A soap dispenser's cup is closed by this part, which also carries the pump. Heights count from the cup's rim, which is 74.4 mm outside.

The cup's mouth is about 70.5 mm inside, with a groove of 71.4 mm diameter and 30 degree flanks 2.9 mm below the rim. The joint must keep splashes out, open by hand for refilling and hold 7 N when the full dispenser is lifted by its pump.

The pump screws onto a 24/410 neck whose top is 34.3 mm above the rim: pitch 3.175 mm, 23.5 to 24.0 mm over the thread. Its collar reaches 14.7 mm down from the neck's top, and its barrel, 15.5 mm across, hangs through the bore. A hard push on the pump brings 100 N down the neck. Soap and water wet both sides. The yearly need is 300,000.

One PP moulding does both jobs. A dome with a wall of about 1.3 mm carries the pump's push from the neck out to a step of 72.6 mm diameter, which rests on the rim.

Below the step a skirt 4.5 mm long and about 1 mm thick springs in the mouth. Its upper bead is 70.74 mm across, about 0.2 mm tight, and keeps splashes out. Four catches, each 6 mm wide, overlap the mouth by 0.35 mm a side and lie in the groove with 0.1 mm of play. Their 30 degree ramps let the lid snap both in and out.

The neck is 16.4 mm high, so the collar ends 1.7 mm above the shoulder. Its bore of 18.4 mm clears the barrel, and its thread makes two turns at 23.8 mm. Thread, beads and catches are undercuts on the outside, so two splits form them all.

The part in FreeCAD (millimetres):

```python
"""Lid. Heights here count from the top of the neck, 34.3 mm above the cup's rim."""

import FreeCAD as App
import Part
from FreeCAD import Vector
from math import radians, sqrt, tan

DRAFT = 0.6
HOLD_RING_H = 0.15
FLANK = 30  # of threads and rings
ROOT_R = 0.4  # of inside corners
NECK_PITCH, NECK_T, NECK_E, NECK_I, NECK_H = 3.175, 23.8, 21.6, 18.4, 16.4
NECK_CREST_W, NECK_TURNS, NECK_THREAD_Z = 0.9, 2, -8.7
LID_D, LID_WALL, LID_SEAT_Z, LID_BAND_H, LID_EDGE_R = 72.6, 1.3, -34.3, 4, 2.2
LID_SHOULDER_D, LID_DOME = 23.8, (24, -24)  # radius and height half way down the dome
SKIRT_D, SKIRT_H, SKIRT_T, SKIRT_TAPER = 70.1, 4.5, 0.9, 2
CATCHES = 4
CATCH_W = 6
CATCH_DOWN = 2.9
CATCH_H = 0.65
SKIRT_BEADS, SKIRT_BEAD_R = [(0.9, 0.35), (CATCH_DOWN, 0.15)], 0.5  # how far below the seat, height
Z_AXIS = Vector(0, 0, 1)


def slope(height, angle=DRAFT):
    return abs(height) * tan(radians(angle))


CATCH_FOOT_D = SKIRT_D - 2 * slope(CATCH_DOWN, SKIRT_TAPER)


def upright(*points):
    """Points (radius, height) as vectors in the XZ plane."""
    return [Vector(r, 0, z) for r, z in points]


def spun(outline):
    """A ring or disc about z, from the outline of its section."""
    return Part.Face(outline).revolve(Vector(0, 0, 0), Z_AXIS, 360)


def thread(root_d, crest_d, crest_w, pitch, turns, z):
    """A right-hand thread ridge that starts on +x at height z; its foot is sunk into the wall."""
    crest, foot = crest_d / 2, root_d / 2 + (root_d - crest_d) / 8
    half, lean = crest_w / 2 + slope(crest - foot, FLANK), slope(crest_w, 2)
    section = upright((foot, z - half), (crest + lean, z - crest_w / 2), (crest, z + crest_w / 2), (foot, z + half))
    helix = Part.makeHelix(pitch, pitch * turns, foot)
    helix.translate(Vector(0, 0, z))
    return Part.Wire(helix).makePipeShell([Part.makePolygon(section + section[:1])], True, True)


def hold_ring(d, z, height=HOLD_RING_H):
    """A low ring on the diameter d, with a ramp on both sides; a negative height points inward."""
    crest, foot, land = d / 2 + height, d / 2 - height / 8, 0.15
    half = land + abs(crest - foot) / tan(radians(FLANK))
    section = upright((foot, z - half), (crest, z - land), (crest, z + land), (foot, z + half))
    return spun(Part.makePolygon(section + section[:1]))


def dome_round(start, middle, corner, foot, radius):
    """Start, middle and end of the round between a dome's arc and the wall from its corner down to foot."""
    start, middle, top, foot = upright(start, middle, corner, foot)
    circle = Part.Arc(start, middle, top).toShape().Curve
    dome_centre, dome_r = circle.Center, circle.Radius
    down = (foot - top).normalize()
    inward = Vector(down.z, 0, -down.x)
    across = top + inward * radius - dome_centre
    along = across.dot(down)
    drop = sqrt(along**2 - across.dot(across) + (dome_r + radius) ** 2) - along
    on_wall = top + down * drop
    centre = on_wall + inward * radius
    on_dome = dome_centre + (centre - dome_centre) * (dome_r / (dome_r + radius))
    towards_middle = (on_dome - centre) + (on_wall - centre)
    halfway = centre + towards_middle.normalize() * radius
    return [(p.x, p.z) for p in (on_dome, halfway, on_wall)]


band, skirt_z = LID_SEAT_Z + LID_BAND_H, LID_SEAT_Z - SKIRT_H
skirt_end = SKIRT_D / 2 - slope(SKIRT_H, SKIRT_TAPER)
edge, shoulder = (LID_D / 2 - slope(LID_BAND_H, 2), band), (LID_SHOULDER_D / 2, -NECK_H)
under_edge = (skirt_end - SKIRT_T - slope(band - skirt_z, 1), band - LID_WALL / 3)
under_neck = (NECK_I / 2 + slope(NECK_H + LID_WALL), -NECK_H - LID_WALL)
under_shoulder = (shoulder[0] - LID_WALL / 3, under_neck[1])
under_dome = (LID_DOME[0] - LID_WALL / 3, LID_DOME[1] - LID_WALL)
seat, skirt_inside = (LID_D / 2, LID_SEAT_Z), (skirt_end - SKIRT_T, skirt_z)
edge_round = dome_round(shoulder, LID_DOME, edge, seat, LID_EDGE_R)
under_round = dome_round(under_shoulder, under_dome, under_edge, skirt_inside, LID_WALL)

neck = Part.makePolygon(upright(
    under_shoulder,
    under_neck,
    (NECK_I / 2, 0.0),
    (NECK_E / 2, 0.0),
    (NECK_E / 2, -NECK_H),
    shoulder,
))
skirt = Part.makePolygon(upright(
    edge_round[2],
    seat,
    (SKIRT_D / 2, LID_SEAT_Z),
    (skirt_end, skirt_z),
    skirt_inside,
    under_round[2],
))
section = Part.Wire(
    neck.Edges
    + [
        Part.Arc(*upright(shoulder, LID_DOME, edge_round[0])).toShape(),
        Part.Arc(*upright(*edge_round)).toShape(),
    ]
    + skirt.Edges
    + [
        Part.Arc(*upright(*reversed(under_round))).toShape(),
        Part.Arc(*upright(under_round[0], under_dome, under_shoulder)).toShape(),
    ]
)
lid = spun(section)
for (r, z), radius in ((under_neck, LID_WALL), ((NECK_E / 2, -NECK_H), ROOT_R)):
    corner = [
        e
        for e in lid.Edges
        if isinstance(e.Curve, Part.Circle) and abs(e.Curve.Radius - r) < 1e-5 and abs(e.Curve.Center.z - z) < 1e-5
    ]
    lid = lid.makeFillet(radius, corner)

# The upper bead is a little wider than the cup's mouth and keeps splashes out; the lower one leads the lid in
for down, height in SKIRT_BEADS:
    r, z = SKIRT_D / 2 - slope(down, SKIRT_TAPER) + height - SKIRT_BEAD_R, LID_SEAT_Z - down
    bottom, crest, top = upright((r, z - SKIRT_BEAD_R), (r + SKIRT_BEAD_R, z), (r, z + SKIRT_BEAD_R))
    lid = lid.fuse(spun(Part.Wire([Part.Arc(bottom, crest, top).toShape(), Part.makeLine(top, bottom)])))

# The ring is turned so that its seam stays clear of the catch
ring = hold_ring(CATCH_FOOT_D, LID_SEAT_Z - CATCH_DOWN, CATCH_H).rotated(Vector(0, 0, 0), Z_AXIS, 180)
block = Part.makeBox(CATCH_W, CATCH_W, SKIRT_H, Vector(SKIRT_D / 2 - CATCH_W / 2, -CATCH_W / 2, skirt_z))
catch = ring.common(block)
for i in range(CATCHES):
    lid = lid.fuse(catch.rotated(Vector(0, 0, 0), Z_AXIS, i * 360 / CATCHES))

result = lid.fuse(thread(NECK_E, NECK_T, NECK_CREST_W, NECK_PITCH, NECK_TURNS, NECK_THREAD_Z))
Part.show(result)
```
